- Needed: 150 a year, for use in sea water.
- The part passes an arm's push and pull to the two jaws of a claw.
- Datum: arm flange at z = 0, rod on the z axis, jaws shut; mm.
- Rod: 12 mm shank with its shoulder at z = 4.5, then 8 mm of M10 x 1.25. It guides the part.
- Drive pins: along y at x = ±22, z = 17. Each is 5.49 in diameter and 15.5 long, tapped M3 at one end for an M3 x 6 button-head screw.
- On each pin turns a shoe that slides in a slot in a jaw root; both are 6.2 thick. The root's lower edge rises inward at 48° to z = 18 at the middle.
- Room: base at z = 11 with a 19 mm hole down to z = 3, countersunk 3 mm at 45°; from there to the flange, the arm's spigot in a 24 mm seat; ears at x = ±27; the jaws thicken above z = 24.5.
- Load: 3.6 kN on the rod, reversing each cycle; up to 2.94 kN per pin, 52° from the rod axis.

The pins sit only 5 mm from the ears, so the lugs are short of metal: 1.75 mm remains outside each 5.5 mm seat. I estimate 285 MPa there, above the 240 MPa of 6061-T6. The part is 7075, ordered in the T7351 temper because it resists stress corrosion in sea water, and is milled from plate and hard anodised. The pin seats, the rod's socket and its thread are masked, as the coat would close them by more than their play. They are passivated instead, and a marine jointing paste keeps the sea water out of them.

The lugs are 17 mm wide with a 6.6 mm slot, which leaves 5.2 mm each side of the root. Each pin passes through one lug and 4.2 mm into the other. Its screw draws it against the remaining 1 mm floor. The slot's floors slope at 48° and keep 0.5 mm from the roots.

An 18 mm boss reaches down through the base. With the jaws shut, its last 2.5 mm lies inside the arm's spigot, which must be bored to 19 mm as well. Its socket holds 4 mm of the rod's shank to take side loads, and the shoulder stops on the socket's floor. The boss has a 4 mm root radius because the rod's force reverses there.

The model, in CadQuery:

```python
"""Crosshead."""

from math import cos, radians, tan
import cadquery as cq

PIN_X, PIN_Z = 22, 17  # drive pins, jaws closed
LEAD_IN = 0.4
SCREW_CHAMFER = 0.3
THREAD_LEAD = 0.1  # how far a countersink goes beyond its thread where a shoulder bears round it
ROOT_T = 6.2
TOE_Z = 18
ROOT_ANGLE = 48
YOKE_W = 28
ROD_WAY_D = 19
CROSSHEAD_Z, CROSSHEAD_H, CROSSHEAD_L = 12, 11, 53
FLAT_L, FLANK_X, LUG_W = 22, 17.5, 17  # the middle is as wide as the ears
FLANK_R, LUG_R = 2.5, 2
LUG_GAP, FLOOR_PLAY = ROOT_T + 0.4, 0.5
RIDGE_Z = TOE_Z - FLOOR_PLAY / cos(radians(ROOT_ANGLE))  # where the floors under the two roots meet
ROD_D, ROD_SOCKET_L = 12, 4  # H7
ROD_THREAD_D, ROD_PITCH, ROD_THREAD_L = 10, 1.25, 8  # ISO 261 fine thread; at this length the rod's chamfered tip clears the jaws' toes
ROD_TAP_L, ROD_DRILL_L = ROD_SOCKET_L + ROD_THREAD_L + 2 * ROD_PITCH, 17  # from the boss's face
ROD_BOSS_D, ROD_BOSS_Z, ROD_BOSS_R = ROD_WAY_D - 1, 0.5, 4  # the boss reaches down through the base; its root is well rounded, as the rod's force reverses there
DRIVE_HOLE_D = 3.2
SLEEVE_SEAT_D, SEAT_FLOOR_T = 5.5, 1  # the pin goes through one lug and deep into the other, where its screw draws it to the floor
FAR = 200


def fork_lead_in(gap, top):
    """Section of the chamfers along the mouth of a slot."""
    return (
        cq.Workplane("YZ")
        .polyline([(-gap / 2, top - LEAD_IN), (gap / 2, top - LEAD_IN), (gap / 2 + LEAD_IN, top), (-gap / 2 - LEAD_IN, top)])
        .close()
    )


def mouth(at, outward):
    """The place of a hole that opens that way."""
    return cq.Workplane(cq.Plane(origin=at, normal=outward))


def crosshead_plan():
    half = [(CROSSHEAD_L / 2, LUG_W / 2), (FLANK_X, LUG_W / 2), (FLAT_L / 2, YOKE_W / 2)]
    half += [(-x, y) for x, y in reversed(half)]
    return (
        cq.Workplane("XY", origin=(0, 0, CROSSHEAD_Z))
        .polyline(half + [(-x, -y) for x, y in half])
        .close()
    )


top = CROSSHEAD_Z + CROSSHEAD_H
head = (
    crosshead_plan()
    .extrude(CROSSHEAD_H)
    .edges("|Z")
    .filter(lambda e: abs(e.Center().x) < PIN_X)
    .fillet(FLANK_R)  # the cutter rounds the inner corners
    .edges("|Y")
    .fillet(LUG_R)
)

boss = cq.Workplane("XY", origin=(0, 0, ROD_BOSS_Z)).circle(ROD_BOSS_D / 2).extrude(CROSSHEAD_Z - ROD_BOSS_Z)
head = (
    head.union(boss)
    .edges(cq.selectors.NearestToPointSelector((0, 0, CROSSHEAD_Z)))
    .fillet(ROD_BOSS_R)
    .faces("<Z")
    .edges()
    .chamfer(LEAD_IN)
)

# slots for the roots; their floors rise to a ridge over the rod
floor_end_z = RIDGE_Z - FAR * tan(radians(ROOT_ANGLE))
slots = (
    cq.Workplane("XZ")
    .polyline([(0, RIDGE_Z), (FAR, floor_end_z), (FAR, FAR), (-FAR, FAR), (-FAR, floor_end_z)])
    .close()
    .extrude(LUG_GAP / 2, both=True)
)
head = head.cut(slots).cut(fork_lead_in(LUG_GAP, top).extrude(CROSSHEAD_L, both=True))

rod_mouth = mouth((0, 0, ROD_BOSS_Z), (0, 0, -1))
thread_mouth = mouth((0, 0, ROD_BOSS_Z + ROD_SOCKET_L), (0, 0, -1))
head = (
    head.copyWorkplane(rod_mouth)
    .cskHole(ROD_D, ROD_D + 2 * LEAD_IN, 90, ROD_SOCKET_L)
    .copyWorkplane(thread_mouth)
    .cskHole(ROD_THREAD_D, ROD_THREAD_D + 2 * THREAD_LEAD, 90, ROD_TAP_L - ROD_SOCKET_L)
    .copyWorkplane(rod_mouth)
    .hole(ROD_THREAD_D - ROD_PITCH, ROD_DRILL_L)
)

for side in (1, -1):  # the pins go in from opposite faces
    pin_mouth = mouth((side * PIN_X, side * LUG_W / 2, PIN_Z), (0, side, 0))
    head = (
        head.copyWorkplane(pin_mouth)
        .cskHole(SLEEVE_SEAT_D, SLEEVE_SEAT_D + 2 * SCREW_CHAMFER, 90, LUG_W - SEAT_FLOOR_T)  # H7
        .copyWorkplane(pin_mouth)
        .hole(DRIVE_HOLE_D, LUG_W)
    )

result = head
```
